Keep a drone's slide-in battery home, and let one finger release it at the tail.
- Datum: top inner edge of the sill in the hull's tail wall; distances forward or aft, heights upward (mm).
- Sill: 1.2 thick; the opening above it is 20 wide. The hull's floor inside is at -1.5, the ground at -6.2.
- Battery case, PC-ABS: flat underside at +8.9, with a locating rib 2 wide and 0.5 high that ends 21.3 forward.
- Battery's tail cap: starts 1.7 aft, underside at +4.8.
- A circuit board's top lies at +6.0, from 14.3 forward onward.
- Load: 98 g of battery in a 5 g jolt, 4.8 N aft.
- It must click in when the battery is pushed home, and last for years of daily use.
- 60,000 a year.

A moulded spring tongue does this without a separate spring or pivot. PC-ABS matches the case, so the root can be welded to it ultrasonically over 8 × 19 mm, located by the rib. The root is 1.6 thick and clears the circuit board by 1.3. A flat top would make a patchy weld, so three ridges run across it as energy directors, 0.3 high and 0.6 wide, broken at the rib's groove. They melt first and let the root down onto the case; the rib is higher, so it locates the root from the start.

From there the tongue, 1.2 thick, slopes down to just above the sill. Its hook reaches 1.2 mm below the sill's edge. The root lies about 8 mm higher than the hook, so a pull on the battery draws the hook down, not out. A ramp 3.3 long in front lifts it over the sill on the way in. The hook has 0.5 mm of free play behind it, so that it always drops.

Taken as a straight 12.4 mm beam, a lift of 1.2 strains the root by 1.5 × 1.2 × 1.2 / 12.4² = 1.4%. The sloped run is 1 / cos 40° = 1.3 times as long, so the true figure is about 1.4 / 1.3 = 1.1%. Each lift pulls at the corner below, where the tongue leaves the root. A sharp corner can double the strain there, to 2.2%, past the 1.5% or so that PC-ABS bears in daily use. So that corner has a radius of 1.2, as much as the tongue's thickness, which adds only about a fifth: 1.1 × 1.2 = 1.3%.

The finger pad shows behind the tail wall and ends 2.6 above the ground. Pressed up, the tip stops on the tail cap after about 2.7 mm, which protects the root.

The model, in build123d:

```python
"""Battery latch. A sprung tongue, welded under the case: its hook catches behind the tail's sill, its pad shows under the tail, and its tip stops on the cap.
y runs aft and z upward from the ground; the brief's datum lies at y = 75.3, z = 6.2."""

import math
from build123d import *

WALL, DRAFT, FINE_DRAFT = 1.2, 1.0, 0.6
TAIL_Y = 77.0
BATTERY_AT = (0, 83.5, 25.5)
CASE_SIZE = (36.6, 21.2)
CASE_DRAFT = 0.5
CASE_SLOPE = math.tan(math.radians(CASE_DRAFT))
LATCH_HALF, LATCH_SILL, LATCH_ROOT_Y, LATCH_PAD_Y, LATCH_LOW = 9.5, 6.2, (54.0, 62.0), (77.2, 81.0), 2.6
LATCH_ROOT, LATCH_THICK, LATCH_CATCH, LATCH_RAKE, LATCH_STOP = 1.6, 1.2, 1.2, 0.4, 8.3
ROOT_FILLET = 1.2  # in the corner under the root, which every lift pulls at
RIDGE_Y, RIDGE_SIZE = (55.5, 58.0, 60.5), (0.6, 0.3)  # energy directors on the root, which melt in welding: y; width and height


def outline(points, inset=0.0):
    """A flat face through anticlockwise corners (x, y) or (x, y, radius), drawn in by inset."""
    corners, ends, edges = [Vector(p[0], p[1]) for p in points], [], []
    for k, corner in enumerate(corners):
        before, after = (corner - corners[k - 1]).normalized(), (corners[(k + 1) % len(corners)] - corner).normalized()
        turn = math.atan2(before.cross(after).Z, before.dot(after))
        inward = Vector(-before.Y - after.Y, before.X + after.X).normalized()
        corner = corner + inward * (inset / math.cos(turn / 2))
        radius = max(points[k][2] - math.copysign(1, turn) * inset, 0.7) if len(points[k]) > 2 else 0
        run = radius * math.tan(abs(turn) / 2)
        ends.append((corner - before * run, corner + inward * math.copysign(radius / math.cos(turn / 2) - radius, turn), corner + after * run))
    for k, (start, middle, end) in enumerate(ends):
        if (end - start).length > 1e-6:
            edges.append(Edge.make_three_point_arc(start, middle, end))
        if (ends[(k + 1) % len(ends)][0] - end).length > 1e-6:
            edges.append(Edge.make_line(end, ends[(k + 1) % len(ends)][0]))
    return Face(Wire(edges))


def oblong(size, radius=0.0, at=(0, 0), inset=0.0):
    return outline([(at[0] + i * size[0] / 2, at[1] + j * size[1] / 2, *([radius] if radius else [])) for i, j in ((-1, -1), (1, -1), (1, 1), (-1, 1))], inset)


def drafted(face, start, end, draft=DRAFT):
    """The face at height start, drawn to height end and narrowing on the way."""
    solid = Solid.extrude_taper(face, (0, 0, abs(end - start)), draft) if draft else Solid.extrude(face, (0, 0, abs(end - start)))
    return Pos(0, 0, start) * (solid if end > start else solid.mirror(Plane.XY))


def rib(xs, ys, start, end, draft=FINE_DRAFT):
    """A rib or pocket between two x and two y, narrowing from start to end."""
    (x0, x1), (y0, y1) = sorted(xs), sorted(ys)
    return drafted(outline([(x0, y0), (x1, y0), (x1, y1), (x0, y1)]), start, end, draft)


def across(points, half=120.0):
    """A side profile of (y, z) corners, run from x = -half to half."""
    return Solid.extrude(Face(Wire.make_polygon([(-half, y, z) for y, z in points])), (2 * half, 0, 0))


def cut(*tools):
    add(list(tools), mode=Mode.SUBTRACT)


def keep(tool):
    add(tool, mode=Mode.INTERSECT)


FORWARD = Rot(90, 0, 0)  # z toward the nose, y up
BATTERY = Pos(BATTERY_AT) * FORWARD


def case_underside(y):
    """How high the case's underside lies at that y."""
    return BATTERY_AT[2] - CASE_SIZE[1] / 2 + (BATTERY_AT[1] - y) * CASE_SLOPE


def latch_tongue(play=0.0):
    """Under the case: it locates the latch for welding."""
    return drafted(oblong((2, 2), at=(0, 0.5 - CASE_SIZE[1] / 2), inset=-play), 0, BATTERY_AT[1] - LATCH_ROOT_Y[0] + play, CASE_DRAFT)


def latch_lines():
    """The latch from the side, root first: its upper and its lower edge."""
    (start, end), (pad, tip), hook, tongue = LATCH_ROOT_Y, LATCH_PAD_Y, TAIL_Y - WALL - 1, LATCH_SILL + 0.1
    ridges = [(y + along, case_underside(y + along) + up) for y in RIDGE_Y for along, up in ((-RIDGE_SIZE[0] / 2, 0), (0, RIDGE_SIZE[1]), (RIDGE_SIZE[0] / 2, 0))]
    upper = [(start, case_underside(start)), *ridges, (end, case_underside(end)), (hook - 3.8, tongue + LATCH_THICK), (tip - 1.3, tongue + LATCH_THICK), (tip - 1.1, LATCH_STOP), (tip, LATCH_STOP)]
    lower = [(start, case_underside(start) - LATCH_ROOT), (end, case_underside(end) - LATCH_ROOT), (hook - 4.3, tongue),
             (hook - LATCH_RAKE - 0.6, LATCH_SILL - LATCH_CATCH), (hook - LATCH_RAKE, LATCH_SILL - LATCH_CATCH), (hook, tongue),
             (pad, tongue), (pad + 0.3, LATCH_LOW), (tip - 0.6, LATCH_LOW), (tip, tongue)]
    return upper, lower


upper, lower = latch_lines()
with BuildPart() as latch:
    add(across(lower + upper[::-1], LATCH_HALF + 1))
    fillet(min(latch.edges(), key=lambda edge: (edge.center() - Vector(0, *lower[1])).length), ROOT_FILLET)
    keep(drafted(oblong((2 * LATCH_HALF, 60), at=(0, 70)), 16, 0, FINE_DRAFT))
    cut(rib((-LATCH_HALF + 1.4, LATCH_HALF - 1.4), (LATCH_PAD_Y[0] + 1.2, LATCH_PAD_Y[1] - 1.4), 9, LATCH_LOW + 1.1), BATTERY * latch_tongue(0.05))

result = latch.part
```
